The encoder at the rear of a 40 mm square motor needs a cover against dust, which also has to hold the encoder's cable against a 60 N pull. From the shaft axis and the bracket's face, four M2.5 x 25 screws stand at x ±8.6, y ±16.5, in bracket holes with counterbores 4.7 mm wide and 1 mm deep; a 1 mm rubber gasket lies on the face, whose corners fall back to a radius of 19.7 mm and which runs out to x 34 round the entry of the power cable. The encoder reaches x -17.8 mm and 21.1 mm in height, with a bundle of thin wires above it. The 7.5 mm cable leaves rearward at x 26, through a grommet for a 9.5 mm hole in a 1.5 mm wall; a ferrule crimped on the cable has a flange 11 mm wide and 0.5 mm thick, which cannot pass the hole, and a clamp plate with two screws at x 20.3, y ±5 secures the ferrule from inside. A hex key must pass the corners 23 mm from the axis. There is room for 40 mm of length, the air inside reaches about 90 °C, and the mould may have no slides; 20,000 a year.

Overtightened screws would crush a gasket, so the cover limits the squeeze itself. Each screw post ends in a hollow dowel that bottoms in the bracket's counterbore and leaves a 0.8 mm gap, which squeezes the 1 mm gasket by a fifth. The dowels also locate the cover.

PBT-GF30 V0 bears the heat and resists flame. Walls are 1.5 mm, thinning to 0.8 mm beside the sunk screw heads, with 0.5 degree of draft, and all holes run along the pull, so no slides are needed. The screw posts merge with the wall's corners, and the heads are sunk 7 mm, which lets 25 mm screws reach 6 mm below the bracket's face.

The shape is a 40 mm square whose corners fall back to a round wall of 19.7 mm radius; a hex key at 23 mm passes freely. The cable has a hood at the side, with a 1.5 mm wall between two pockets for its grommet and a seat for the clamp. Total length is 25.2 mm above the gasket gap.

The model, in FreeCAD:

```python
"""Encoder cover.

z = 0 is the cover's rim, 0.8 mm above the bracket's face; z runs rearward, away from the bracket.
"""

import math
import FreeCAD as App
import Part
from FreeCAD import Vector

FRAME = 40
GROOVE_AT = 12
LIP_R = 1
FLOOR_R = 19.7
FRONT_L, STACK_L, REAR_L, BODY_L = 12.5, 38, 10.5, 87
GASKET_GAP = 0.8
Z_STACK = FRONT_L
Z_REAR = Z_STACK + STACK_L
Z_FACE = Z_REAR + REAR_L
Z_COVER = Z_FACE + GASKET_GAP
COVER_L = BODY_L - Z_COVER
SCREW_FAR = 16.5
SCREW_NEAR = 8.6
HOOD_AT, HOOD_R, HOOD_FLARE = 26, 8, 12  # cable hood
POCKET_R = 5.7
GROMMET_HOLE = 9.5
MOULD_DRAFT, MOULD_R = 0.5, 0.4
COVER_LIP_R, COVER_BLEND_R, COVER_EDGE_R = 1.5, 1.5, 1
WALL = 1.5
COVER_SINK_D = 4.8
COVER_SINK = 7
COVER_HOLE = 2.75
COVER_POST_R = 2.8
POST_FAR, POST_NEAR, POST_HEAD_R = 16, 8.35, 3.5  # the posts stand a little inboard of their screws
DOWEL_D = 4.5
DOWEL_SINK = 1
GROMMET_LIP = 1.2
FERRULE_T = 0.5
CLAMP_EAR_R = 2.3
CLAMP_BACK = 5.7
CLAMP_SPAN = 10
TAPPING_PILOT = 1.7
TAPPING_DEPTH = 5.5
CLAMP_SEAT = 6.5
LIP_POCKET = GROMMET_LIP + FERRULE_T  # behind the clamp plate, for the grommet's lip and the ferrule's flange


def tan(degrees):
    return math.tan(math.radians(degrees))


def polar(radius, degrees):
    return radius * math.cos(math.radians(degrees)), radius * math.sin(math.radians(degrees))


QUARTERS = ((1, 1), (-1, 1), (-1, -1), (1, -1))
COVER_SCREWS = [(y * SCREW_NEAR, x * SCREW_FAR) for x, y in QUARTERS]
CLAMP_EARS = [(-CLAMP_BACK, side * CLAMP_SPAN / 2) for side in (1, -1)]
CLAMP_SCREWS = [(HOOD_AT + x, y) for x, y in CLAMP_EARS]
COVER_POSTS = [(math.copysign(POST_NEAR, x), math.copysign(POST_FAR, y)) for x, y in COVER_SCREWS]
HOOD = (HOOD_AT, 0)


def cover_section(inset=0):
    """The square with the round wall of the encoder room in its grooves, and the cable hood.

    A list of arcs (x, y, radius, from, to), joined by tangent lines. The angles are those of the
    outward normal; a hollow arc has a negative radius.
    """
    half, groove, floor = FRAME / 2 - inset, GROOVE_AT - inset, FLOOR_R - inset
    lip = max(COVER_LIP_R - inset, 0.6)
    flank = 90 - HOOD_FLARE

    # Hollow fillets between the hood's flanks and the square
    nx, ny = polar(1, flank)
    root_x = half + LIP_R
    root_y = (HOOD_R - inset + LIP_R - (root_x - HOOD_AT) * nx) / ny

    # One corner of the square, with the round wall in its groove
    blend_y = groove + COVER_BLEND_R
    blend_x = math.sqrt((floor + COVER_BLEND_R) ** 2 - blend_y ** 2)
    blend = math.degrees(math.atan2(blend_y, blend_x))
    corner = [
        (half - lip, groove - lip, lip, 0, 90),
        (blend_x, blend_y, -COVER_BLEND_R, 90, blend),
        (0, 0, floor, blend, 90 - blend),
        (blend_y, blend_x, -COVER_BLEND_R, 90 - blend, 0),
        (groove - lip, half - lip, lip, 0, 90),
    ]

    arcs = [(HOOD_AT, 0, HOOD_R - inset, -flank, flank), (root_x, root_y, -LIP_R, flank, 0)]
    for _ in range(4):
        arcs += corner
        corner = [(-y, x, r, a + 90, b + 90) for x, y, r, a, b in corner]
    arcs.append((root_x, -root_y, -LIP_R, 0, -flank))
    return arcs


def outline(section, shrink, z):
    """The wire of a section at the height z, moved inward by shrink."""
    def point(arc, degrees):
        x, y = polar(arc[2] - shrink, degrees)
        return Vector(arc[0] + x, arc[1] + y, z)

    edges = []
    for arc, following in zip(section, section[1:] + section[:1]):
        a, b = arc[3:]
        end, start = point(arc, b), point(following, following[3])
        edges.append(Part.Arc(point(arc, a), point(arc, (a + b) / 2), end).toShape())
        if end.distanceToPoint(start) > 1e-6:
            edges.append(Part.LineSegment(end, start).toShape())
    return Part.Wire(edges)


def drafted(section, start, length, angle):
    """A section drawn out from the height start; it narrows along length (negative: downward), or widens if the angle is negative."""
    shrink = abs(length) * tan(angle)
    return Part.makeLoft([outline(section, 0, start), outline(section, shrink, start + length)], True, True)


def posts(places, radius, start, length, angle=MOULD_DRAFT):
    """Round posts or core pins from the height start, that narrow along length (negative: downward)."""
    narrow = radius - abs(length) * tan(angle)
    axis = Vector(0, 0, math.copysign(1, length))
    return [Part.makeCone(radius, narrow, abs(length), Vector(x, y, start), axis) for x, y in places]


def edges_at(shape, z):
    return [e for e in shape.Edges if abs(e.CenterOfMass.z - z) < 1e-4]


roof, seat, clamp, foot = COVER_L - WALL, COVER_L - COVER_SINK, COVER_L - CLAMP_SEAT, -GASKET_GAP - DOWEL_SINK
lean = tan(MOULD_DRAFT)

cover = drafted(cover_section(), 0, COVER_L, MOULD_DRAFT)
cover = cover.makeFillet(COVER_EDGE_R, edges_at(cover, COVER_L))
cover = cover.cut(drafted(cover_section(WALL), 0, roof, MOULD_DRAFT))
cover = cover.makeFillet(MOULD_R, edges_at(cover, roof))

# Screw posts, joined fully to the corners of the wall, wider round the sunk heads, each ending in a hollow dowel
cover = cover.fuse(posts(COVER_POSTS + COVER_SCREWS, COVER_POST_R + roof * lean, roof, -roof)).removeSplitter()
cover = cover.fuse(posts(COVER_POSTS, POST_HEAD_R, roof, seat - WALL - roof)).removeSplitter()
cover = cover.fuse(posts(COVER_SCREWS, DOWEL_D / 2, 0, foot)).removeSplitter()
cover = cover.cut(posts(COVER_SCREWS, COVER_SINK_D / 2, COVER_L, -COVER_SINK))
cover = cover.cut(posts(COVER_SCREWS, COVER_HOLE / 2 + (seat - foot) * lean, foot, seat - foot))

# Seat of the cable clamp in the end of the hood; the encoder cable's grommet sits in a wall between two pockets
back = HOOD_AT - CLAMP_BACK - CLAMP_EAR_R
side = Part.Face(Part.makePolygon([
    Vector(back, -FRAME / 2, roof),
    Vector(back + FRAME, -FRAME / 2, roof),
    Vector(back + FRAME, -FRAME / 2, clamp),
    Vector(back + (roof - clamp) * lean, -FRAME / 2, clamp),
    Vector(back, -FRAME / 2, roof),
]))
block = drafted(cover_section(WALL / 2), roof, clamp - roof, MOULD_DRAFT).common(side.extrude(Vector(0, FRAME, 0)))
cover = cover.fuse(block).removeSplitter()
cover = cover.cut(posts([HOOD], POCKET_R, clamp, LIP_POCKET))
cover = cover.cut(posts([HOOD], GROMMET_HOLE / 2, clamp + LIP_POCKET, WALL))
cover = cover.cut(posts([HOOD], POCKET_R, COVER_L, LIP_POCKET + WALL - CLAMP_SEAT))
cover = cover.cut(posts(CLAMP_SCREWS, TAPPING_PILOT / 2 + TAPPING_DEPTH * lean, clamp, TAPPING_DEPTH))

result = cover.removeSplitter()
Part.show(result)
```
